In a dancing robot's left hip, this link joins the outputs of the roll and pitch drives. From the point where their axes cross (x outward, y back, z up), the roll flange faces that point from 67 mm away along (0.32, 0.94, 0.12), and the pitch flange faces outward at x = 9. Each flange is 50 mm across, with a 20 mm recess 2.5 mm deep, and six M4 threads and three 4 mm dowels on a 38 mm circle; a 56 mm opening surrounds it. The thigh fills a 97 mm cylinder round the pitch axis from x = -36 to 16. The face round the roll opening lies 62 mm from the crossing point. In its overhang in front of that face, the roll housing has a groove above its axis, 29.5 to 44.5 mm in radius and 100° long, for stopping at ±30°. The thigh's rear web, from 41 back and 24 down to 20 back and 62 down, must stop 40° back. Each drive gives 34 N m; landings bring 477 N. Five a year.

The link must pass round the thigh, so it runs from the roll hub behind to a plate on the outer side. I print it in PA12 with both hubs lying, so that the layers run from one to the other, then mill and ream the seats.

- Plate: 9 mm thick and 78 mm across, 1 mm outside the thigh. A landing bends the link with 477 × 0.063 = 30 N m at the roll flange, so a tapering rib runs from the roll hub across the plate's outside.
- Hubs: 54 mm across, with 19.7 mm spigots. Screws clamp steel sleeves; at the roll hub 34 N m presses their 9 mm shanks on the nylon with 34000 / (19 × 6 × 6.5 × 9) = 5.1 MPa.
- Access: two roll screws lie behind the plate. They go in through side pockets and are turned through 4.6 mm key ways.
- Stops: a lug 40° wide leaves 30° each way in the groove. A face cut to the thigh's web stops it at 40°.

CAD program (FreeCAD, mm):

```python
"""Left hip arm."""

import FreeCAD as App
import Part
from FreeCAD import Vector

X, Y, Z = Vector(1, 0, 0), Vector(0, 1, 0), Vector(0, 0, 1)
HIP_CANT, HIP_SKEW, LEG_OFFSET = 20, 20, 15
PLAY, LEAD_IN, GAP = 0.3, 0.5, 1  # a side in printed pockets; chamfers; between links that pass each other
ACT_BACK = 42
FLANGE_Z = 3
OUTPUT_CIRCLE = 38
CENTRING_D, CENTRING_H, DOWEL_D, DOWEL_H = 20, 2, 4, 6  # the three dowels clock the link
SPIGOT_D, DOWEL_HOLE = CENTRING_D - PLAY, DOWEL_D + 0.2
CASE_PLATE, THIGH_PLATE, OUTPUT_PLATE, HUB_D = 8, 10, 9, 54
CUP_D = 97
OUTPUT_GRIP, LONG_GRIP = 10, 14  # lengths of the sleeves
SCREW_D, SLEEVE_HOLE, SLEEVE_FLANGE, SLEEVE_RIM = 4, 6.5, 9, 1  # rim is the flange's thickness
SLEEVE_SINK = SLEEVE_FLANGE + 2 * PLAY
SQUEEZE, SEAT_THREAD, KEY_WAY = 0.04, 6, 4.6  # of the nylon under a flange; thread that an M4 takes; way for a 3 mm hexagon key
OVERTRAVEL = 5
STOP_RADII, STOP_ZS, STOP_HALF = (30, 44), (CASE_PLATE + GAP, 19), 20
ROLL_FACE = 70  # mounting face of the roll actuator, along its axis from the hip
HIP_ARM_D, HIP_ARM_NECK = 78, [(12, -37), (48, -23), (46, 34), (12, 37)]
HIP_COLLAR_D, HIP_RIB = 65, [(22, -12, 25), (7, -36, 18)]  # sections of the rib: x, y, radius
PITCH_X = -9  # mounting face of the actuator
THIGH_WEB = [(-47, -8), (-50, -62), (20, -62), (41, -24)]  # leads the hip's roll torque into both sides of the cup
PITCH_BACK = -35
ROLL_CLOCK, PITCH_CLOCK = 28, 7


def facing(point, way, up=Z):
    """A place at point with its z along way and its y toward up."""
    return App.Placement(point, App.Rotation(up.cross(way), up, way, "ZXY"))


def shift(x, y, z):
    return App.Placement(Vector(x, y, z), App.Rotation())


def spin(angle):
    return App.Placement(Vector(0, 0, 0), App.Rotation(Z, angle))


def circle_of(d, angles, z=0):
    return [spin(angle) * shift(d / 2, 0, z) for angle in angles]


CANTED = App.Rotation(Y, -HIP_CANT) * App.Rotation(Z, -HIP_SKEW)  # z is the hip's yaw axis, y its roll axis
ROLL_AXIS = CANTED.multVec(Y)
ROLL_DRIVE = facing(ROLL_AXIS * ROLL_FACE, -ROLL_AXIS, Z)
ROLL_OUTPUT = ROLL_DRIVE * spin(ROLL_CLOCK)
PITCH_OUTPUT = facing(Vector(LEG_OFFSET + PITCH_X, 0, 0), X, -Z) * spin(PITCH_CLOCK)
SIX, THREE = range(0, 360, 60), (30, 150, 270)


def output_screws(drive, grip):
    return [drive * p for p in circle_of(OUTPUT_CIRCLE, SIX, FLANGE_Z + grip)]


def disc(d, zs, place):
    return Part.makeCylinder(d / 2, zs[1] - zs[0], Vector(0, 0, zs[0])).transformed(place.toMatrix())


def outline(points):
    return Part.Face(Part.makePolygon(points + points[:1]))


def ring(radius, place):
    return Part.Wire([Part.makeCircle(radius)]).transformed(place.toMatrix())


def turned(profile, place, angle=360):
    section = outline([Vector(x, 0, z) for x, z in profile])
    return section.revolve(Vector(0, 0, 0), Z, angle).transformed(place.toMatrix())


def output_hub(drive, top):
    """Hub with its centring spigot for an actuator's output."""
    hub, spigot, tip = HUB_D / 2, SPIGOT_D / 2, FLANGE_Z - CENTRING_H
    return turned([(0, tip), (spigot - LEAD_IN, tip), (spigot, tip + LEAD_IN), (spigot, FLANGE_Z), (hub - LEAD_IN, FLANGE_Z), (hub, FLANGE_Z + LEAD_IN), (hub, top), (0, top)], drive)


def dowel_holes(drive):
    return [disc(DOWEL_HOLE, (-0.1, DOWEL_H + 1), drive * p) for p in circle_of(OUTPUT_CIRCLE, THREE, FLANGE_Z)]


def sleeve_hole(place, grip, sink, key_way=0):
    """Hole for a sleeve and its flange, with the way for the key beyond it."""
    hole, flange, foot, rim = SLEEVE_HOLE / 2, SLEEVE_SINK / 2, -grip - 0.1, SQUEEZE - SLEEVE_RIM
    profile = [(0, foot), (hole, foot), (hole, rim), (flange, rim), (flange, sink)]
    if key_way:
        profile += [(KEY_WAY / 2, sink), (KEY_WAY / 2, key_way), (0, key_way)]
    else:
        profile += [(0, sink)]
    return turned(profile, place)


def stop_lug(drive):
    radii, zs = STOP_RADII, STOP_ZS
    section = [(radii[0], zs[0]), (radii[1], zs[0]), (radii[1], zs[1]), (radii[0], zs[1])]
    return turned(section, drive * spin(90 - STOP_HALF), 2 * STOP_HALF)


FAR = 400
INSIDE = LEG_OFFSET + PITCH_X + THIGH_PLATE + GAP
ROLL_FIXING, POCKET_WAY = output_screws(ROLL_OUTPUT, OUTPUT_GRIP), ROLL_AXIS.cross(Z)
ROLL_SORTED = sorted(ROLL_FIXING, key=lambda p: p.Base.x)
ROLL_OPEN, ROLL_POCKETED = ROLL_SORTED[:4], ROLL_SORTED[4:]


def make_left_hip_arm():
    pocket = OUTPUT_GRIP + SEAT_THREAD + SCREW_D + GAP
    collar_zs = (CASE_PLATE + GAP, CASE_PLATE + GAP + OUTPUT_PLATE + GAP)

    collar = disc(HIP_COLLAR_D, collar_zs, ROLL_DRIVE)
    collar = collar.fuse(output_hub(ROLL_OUTPUT, CASE_PLATE + GAP + OUTPUT_PLATE)).removeSplitter()
    collar = collar.fuse(stop_lug(ROLL_DRIVE)).removeSplitter()

    sections = [ring(HIP_COLLAR_D / 2, ROLL_DRIVE * shift(0, 0, collar_zs[1]))]
    sections += [ring(radius, facing(Vector(x, y, 0), -Y)) for x, y, radius in HIP_RIB]
    rib = Part.makeLoft(sections, True, True)

    plate = Part.makeCylinder(HIP_ARM_D / 2, OUTPUT_PLATE, Vector(INSIDE, 0, 0), X)
    neck = outline([Vector(INSIDE, y, z) for y, z in HIP_ARM_NECK]).extrude(X * OUTPUT_PLATE)
    plate = plate.fuse(neck).removeSplitter()

    # removeSplitter would join the rib's ruled faces across their seam, so it stays off from here
    arm = collar.fuse(rib).fuse(plate)
    arm = arm.cut(disc(CUP_D + 2 * GAP, (-ACT_BACK, THIGH_PLATE + GAP), PITCH_OUTPUT))
    web = outline([Vector(INSIDE, y, z) for y, z in THIGH_WEB]).extrude(X * -FAR)
    swung_back = web.rotated(Vector(0, 0, 0), X, OVERTRAVEL - PITCH_BACK)
    arm = arm.cut(swung_back)  # the thigh stops on this face
    arm = arm.fuse(output_hub(PITCH_OUTPUT, THIGH_PLATE + GAP + OUTPUT_PLATE / 2))  # ends within the plate

    arm = arm.cut(dowel_holes(PITCH_OUTPUT))
    arm = arm.cut([sleeve_hole(seat, LONG_GRIP, HIP_COLLAR_D / 2) for seat in output_screws(PITCH_OUTPUT, LONG_GRIP)])
    arm = arm.cut(dowel_holes(ROLL_OUTPUT))
    arm = arm.cut([sleeve_hole(seat, OUTPUT_GRIP, ROLL_FACE / 2, 2 * ROLL_FACE) for seat in ROLL_OPEN])
    way_in = Part.makeBox(SLEEVE_SINK, HUB_D / 2, pocket, Vector(-SLEEVE_SINK / 2, 0, 0))
    way_in = sleeve_hole(App.Placement(), OUTPUT_GRIP, pocket, 2 * ROLL_FACE).fuse(way_in).removeSplitter()
    for seat in ROLL_POCKETED:
        arm = arm.cut(way_in.transformed(facing(seat.Base, -ROLL_AXIS, POCKET_WAY).toMatrix()))
    return arm


result = make_left_hip_arm()
Part.show(result)
```
